The base of a walking robot's foot ties the ankle's front support to its heel support. Positions are from the point below the ankle's axis.
- Ankle module, on a riser: four M3 screws from below, 20 either side, 53.5 and 88.5 ahead.
- Heel post: two M3 from below, 7 either side, 54 behind.
- Toe cap: four 2.2 mm thread-forming screws from below, 28.5 either side, 62 and 82 ahead.
- Rim: two M2.5 from above, 17.5 either side, 52.5 behind. Cable clamp: one M2 from above, on the middle line, 46 ahead.
- A rubber sole is bonded below, 4 mm above the floor at its top; the riser and post stand 9 mm above the floor.
- Room inside the rim: 66 wide at the toe, 53 at the heel, from 102 ahead to 58 behind.
- Load: 330 N on landing, perhaps on a ridge midway between the supports.
- 400 a year, for dry floors.

A ridge under the middle is the worst case: 330 N over the 107.5 mm between the supports bends the plate with 8.9 N m. The mass at the end of a leg matters too, so I want ribs, not a solid slab.

The plate is 6061-T6, 5 mm thick, and follows the rim with 0.3 mm to spare. Four pockets of 22 × 41 mm are milled from below and leave a 1.6 mm skin, a 4 mm rib along the middle and another across. Beside the cross rib the stress is about 100 MPa, well below the alloy's yield. A 28 × 36 mm window between the module's screws saves more weight.

All screws from below are sunk, so the sole lies flat. Pockets and sinks are cut from one side, then the plate is turned over and faced. The heel screws' countersinks come within 0.3 mm of the rear edge, the price of having the post so far back.

The model, in FreeCAD:

```python
"""Foot plate. The origin is below the ankle's axis, on the plate's underside, 4 above the floor; -y is ahead and z is up."""

import FreeCAD as App
import Part
from FreeCAD import Vector

ANKLE_FACE_Y = -46
CLEAR = {1.6: 1.8, 2: 2.2, 2.5: 2.7, 3: 3.2}  # close clearance holes
SUNK_HEAD = {2: 4.48, 2.5: 5.6, 3: 6.72}
PROUD = 1.5
LEG_LENGTH, LEG_ACROSS, LEG_ROW, LEG_YOKE = 47, 20, 6, 7
LEG_FACE = LEG_LENGTH + PROUD
LEG_ALONG = LEG_LENGTH / 2 - LEG_ROW  # the side holes, from the middle of the case
END_PLATE = 5
HEEL_POST = 6
ANKLE_REAR = 46
ROLL_MODULE_Y = ANKLE_FACE_Y - LEG_FACE + LEG_LENGTH / 2
FOOT_W = 70
HEEL_W = 57
TOE_Y = -104
INSTEP_Y = -38
HEEL_Y = 60
HEEL_R = 15
TOE_R = 7
HEEL_POST_Y, HEEL_SCREW = ANKLE_REAR + LEG_YOKE / 2 + PROUD, 7
SHOE_SCREWS, RIM_SCREWS = [(x, y) for x in (-28.5, 28.5) for y in (-62, -82)], [(-17.5, 52.5), (17.5, 52.5)]
FOOT_CLAMP = (0, -46)
WALL = 2


def grid(xs, ys):
    return [(x, y) for x in xs for y in ys]


def both(v):
    return (-v, v)


def upright(shape, t):
    """The upright edges of a piece of thickness t that stands on z = 0."""
    return [e for e in shape.Edges if abs(e.CenterOfMass.z - t / 2) < 0.01]


def drill(spots, d, depth, head=None):
    """Holes from the underside up into the piece. head: ("sunk", d) or ("cap", d, depth)."""
    holes = []
    for x, y in spots:
        start = 0
        if head and head[0] == "sunk":
            start = (head[1] - d) / 2
            holes.append(Part.makeCone(head[1] / 2, d / 2, start, Vector(x, y, 0)))
        elif head:
            start = head[2]
            holes.append(Part.makeCylinder(head[1] / 2, start, Vector(x, y, 0)))
        holes.append(Part.makeCylinder(d / 2, depth - start, Vector(x, y, start)))
    return holes


def sunk_holes(spots, d, depth):
    return drill(spots, CLEAR[d], depth, ("sunk", SUNK_HEAD[d]))


def window(t, at, w, h, r=3.2):
    box = Part.makeBox(w, h, t, Vector(at[0] - w / 2, at[1] - h / 2, 0))
    return box.makeFillet(r, upright(box, t))


ROLL_SPOTS = grid(both(LEG_ACROSS), [ROLL_MODULE_Y + v for v in both(LEG_ALONG)])
HEEL_SPOTS = grid(both(HEEL_SCREW), [HEEL_POST_Y + HEEL_POST / 2])


def footprint(inset, t):
    """The outline of the foot, t thick."""
    side = [(FOOT_W / 2 - inset, TOE_Y + inset), (FOOT_W / 2 - inset, INSTEP_Y), (HEEL_W / 2 - inset, HEEL_Y - inset)]
    points = [Vector(x, y, 0) for x, y in side + [(-x, y) for x, y in side[::-1]]]
    foot = Part.Face(Part.makePolygon(points + points[:1])).extrude(Vector(0, 0, t))
    foot = foot.makeFillet(HEEL_R - inset, [e for e in upright(foot, t) if e.CenterOfMass.y > 0])
    return foot.makeFillet(TOE_R - inset, [e for e in upright(foot, t) if e.CenterOfMass.y < TOE_Y + 5])


plate = footprint(WALL + 0.3, END_PLATE)
# lightened from below
plate = plate.cut([window(END_PLATE - 1.6, at, 22, 41, 5) for at in grid(both(13), (-22, 23))])
plate = plate.cut(window(END_PLATE, (0, ROLL_MODULE_Y), 28, 36, 5))
plate = plate.cut(sunk_holes(ROLL_SPOTS + HEEL_SPOTS, 3, END_PLATE))
plate = plate.cut(drill(SHOE_SCREWS, 2.4, END_PLATE, ("cap", 4.6, 2.2)))
plate = plate.cut(drill(RIM_SCREWS, 2.5, END_PLATE))
plate = plate.cut(drill([FOOT_CLAMP], 2, END_PLATE))

result = plate
Part.show(result)
```
